- Keep oil mist out where the power lead enters a servo motor: under a plastic hood, and round the lead.
- Datum: a flat metal seat, z = 0, with the middle of its 12 × 10 mm window as origin; the lead runs along +y. Two pieces of the housing form the seat, and their joint crosses it at y = 13.
- Hood: a box 31.8 mm wide, from y = −10.2 to 12.1, walls 1.7 mm. Its edge stops 1.2 mm above the seat.
- Hood's nose: it goes on along +y, 10.3 mm wide inside at its edge and narrowing upward by 1° a side, with its ceiling at z = 12.9.
- Lead: 8 mm round, axis at z = 7. From y = 16.4 on it wears a metal ferrule, whose lowest edge is at z = 1.2.
- Hood screws: at x = ±14.8, y = 0, inside stops 5.6 mm across that rest on the seat.
- The ferrule takes all pull on the lead.
- 30,000 a year.

There are two leak paths, under the hood and along the jacket. One piece of NBR closes both without a joint between them. NBR stands oil, and it is transfer moulded, with a side core for the lead's hole.

The gasket follows the hood's walls and is 1.5 mm thick. The hood's stops leave it 1.2 mm, so it is squeezed by a fifth however hard the screws are turned. Rings round the stops, 7.8 mm outside and 5.7 inside, seal the screws as well.

From the gasket rises a block 10.6 mm wide and 5.5 long, between y = 10.7 and 16.2, just short of the ferrule. Its sides lean in by 1° like the nose's, so the nose squeezes it by 0.3 mm in width all the way up, and the ceiling by 0.3 mm in height. Its bore is 7.6 mm, so it grips the 8 mm jacket. The sides are 1.4 mm thick beside the lead. The seat's joint runs under the block, and 2.3 mm of the block's length still lies between the joint and the hood's inside.

The part in FreeCAD (millimetres):

```python
"""Power seal. A gasket under the hood's walls, in one piece with the tunnel that seals on the lead's jacket."""

import math

import FreeCAD as App
import Part
from FreeCAD import Vector

DRAFT = 1
HOOD_SCREW_X = 14.8
POWER_D = 8
GRIP = 0.4  # the rubber's bores are this much smaller than the leads
POWER_FERRULE = (10, 7.2, 6)
HOOD_W, HOOD_BACK, HOOD_FRONT, HOOD_H, HOOD_WALL, HOOD_BOSS_D, HOOD_STOP_D = 31.8, 10.2, 12.1, 14.6, 1.7, 7.6, 5.6
TUNNEL_W, TUNNEL_Y, TUNNEL_L, POWER_AXIS = 10.6, 10.7, 5.5, 7
SEAL_T, SQUEEZE = 1.5, 0.3
HOOD_SCREWS = [(s * HOOD_SCREW_X, 0) for s in (-1, 1)]
HOOD_MID, HOOD_L = (HOOD_FRONT - HOOD_BACK) / 2, HOOD_FRONT + HOOD_BACK
FERRULE_Y = TUNNEL_Y + TUNNEL_L + 0.2
NOSE_Y = FERRULE_Y + POWER_FERRULE[2] + 0.25 + HOOD_WALL


def rounded_rectangle(width, length, radius, y, z=0):
    """A wire around (0, y, z), parallel to XY."""
    arcs = []
    for i, (sx, sy) in enumerate([(1, 1), (-1, 1), (-1, -1), (1, -1)]):
        centre = Vector(sx * (width / 2 - radius), y + sy * (length / 2 - radius), z)
        angles = [math.radians(90 * i + a) for a in (0, 45, 90)]
        arcs.append([centre + Vector(radius * math.cos(a), radius * math.sin(a), 0) for a in angles])
    edges = []
    for i, arc in enumerate(arcs):
        edges.append(Part.Arc(*arc).toShape())
        edges.append(Part.LineSegment(arc[2], arcs[(i + 1) % 4][0]).toShape())
    return Part.Wire(edges)


def hood_outlines(inside, nose_y):
    """The hood's box, and its nose, which ends at nose_y; both this far inside their outer faces."""
    box = rounded_rectangle(HOOD_W - 2 * inside, HOOD_L - 2 * inside, 3 - inside, HOOD_MID)
    nose_l = nose_y - inside
    nose = rounded_rectangle(TUNNEL_W - SQUEEZE + 2 * (HOOD_WALL - inside), nose_l, 2.2 - inside, nose_l / 2)
    return Part.Face(box), Part.Face(nose)


up = Vector(0, 0, SEAL_T)
box, nose = hood_outlines(0, TUNNEL_Y + TUNNEL_L + 0.5)
inner = Part.Face(rounded_rectangle(HOOD_W - 2 * HOOD_WALL, HOOD_L - 2 * HOOD_WALL, 3, HOOD_MID))
seal = box.extrude(up).fuse(nose.extrude(up)).cut(inner.extrude(up))
seal = seal.multiFuse([Part.makeCylinder(HOOD_BOSS_D / 2 + 0.1, SEAL_T, Vector(x, y, 0)) for x, y in HOOD_SCREWS])
for x, y in HOOD_SCREWS:
    seal = seal.cut(Part.makeCylinder(HOOD_STOP_D / 2 + 0.05, SEAL_T, Vector(x, y, 0)))

tunnel_h = HOOD_H - HOOD_WALL + SQUEEZE - SEAL_T
tunnel_mid = TUNNEL_Y + TUNNEL_L / 2
draft = tunnel_h * math.tan(math.radians(DRAFT))
tunnel = Part.makeLoft([
    rounded_rectangle(TUNNEL_W, TUNNEL_L, 1, tunnel_mid, SEAL_T),
    rounded_rectangle(TUNNEL_W - 2 * draft, TUNNEL_L - 2 * draft, 1 - draft, tunnel_mid, SEAL_T + tunnel_h),
], True, True)
seal = seal.fuse(tunnel)

bore = Part.makeCylinder((POWER_D - GRIP) / 2, NOSE_Y - TUNNEL_Y, Vector(0, TUNNEL_Y, POWER_AXIS), Vector(0, 1, 0))
seal = seal.cut(bore).removeSplitter()

result = seal
Part.show(result)
```
